Two folding blades need a carrier on top of a drone's motor. The motor's flat top is the datum: it has a spigot 9.95 mm across and 4 mm high, and four M3 threads on a 14 mm square. Each blade turns on an upright axis 31 mm from the shaft, on opposite sides. Its root is 36 mm wide and 6 mm thick with a 12.1 mm bore, lies between two 1.5 mm washers, and has a wave spring above that works at 1.5 mm. A flat plate, 2.5 mm thick with 12 mm seats on the same axes, closes the top. At 6,500 rpm each blade pulls outward with 2.5 kN. Blades must swing at least 90° each way and then stop. It runs in spray and dust; 1,800 a year.

The pull of 2.5 kN sets the form. A 4 mm floor, 24 mm wide, holding a blade alone would bend under 2,500 N x 6.5 mm: 254 MPa, plus 26 MPa of pull, which is about the yield of 6061-T6. So the pivot posts are 17 mm high and reach through the top plate, which takes nearly half the load.

Posts and floor are milled from one bar, with the 10 mm pilot bore in the same set-up, so both blades sit at the same radius. The posts are 11.9 mm across, free in the blade's bore and close in the plate. They end flush with its top, so the M4 thread in each takes a screw with a 16 mm washer, which reaches past the 12 mm seat and holds the plate down.

A block of 24 x 24 mm in the middle is 14.5 mm high: floor 4, root 6, washers 3, spring 1.5. Its corners stop the blades at about 94.5°. Four screws pass through it into the motor. Hard anodising limits wear on the posts.

The model, in OpenSCAD:

```openscad
// Propeller hub.

$fn = 96;

M3_CLEAR = 3.4;
SHAFT_HEAD = 10;
PIVOT_X = 31;
PIVOT_D = 11.9;
ROOT_T = 6;
WASHER_T = 1.5;
HUB_W = 24;
HUB_FLOOR = 4;
HUB_BLOCK = 24;
HUB_PLATE_T = 2.5;
PIVOT_TAP = 10.5;
WAVE_GAP = 1.5;
HUB_H = HUB_FLOOR + ROOT_T + 2 * WASHER_T + WAVE_GAP;
HUB_TOP = HUB_H + HUB_PLATE_T;
HUB_HOLES = [for (x = [-7, 7], y = [-7, 7]) [x, y]];
eps = 0.01;

// A blind thread along +z, with the tap drill's run-out and point.
module tapped_hole(d, pitch, depth) {
    core = (d - pitch) / 2;
    end = depth + 2 * pitch;
    rotate_extrude()
        polygon([[0, -eps], [d / 2, -eps], [d / 2, depth], [core, depth], [core, end], [0, end + 0.6 * core]]);
}

PIVOTS = [[PIVOT_X, 0], [-PIVOT_X, 0]];

difference() {
    union() {
        linear_extrude(HUB_FLOOR)
            hull()
                for (p = PIVOTS)
                    translate(p) circle(d = HUB_W);
        // its corners stop the folded blades
        translate([-HUB_BLOCK / 2, -HUB_W / 2, 0])
            cube([HUB_BLOCK, HUB_W, HUB_H]);
        // the posts reach through the plate, which shares a blade's pull of 2.5 kN
        for (p = PIVOTS)
            translate(p) cylinder(d = PIVOT_D, h = HUB_TOP);
    }
    for (p = PIVOTS)
        translate([p[0], p[1], HUB_TOP])
            rotate([180, 0, 0])
                tapped_hole(4, 0.7, PIVOT_TAP);
    translate([0, 0, -eps])
        linear_extrude(HUB_H + 2 * eps) {
            for (p = HUB_HOLES)
                translate(p) circle(d = M3_CLEAR);
            circle(d = SHAFT_HEAD);
        }
    translate([0, 0, -eps])
        cylinder(r1 = SHAFT_HEAD / 2 + 0.3 + eps, r2 = SHAFT_HEAD / 2 - 0.7, h = 1 + eps);
}
```
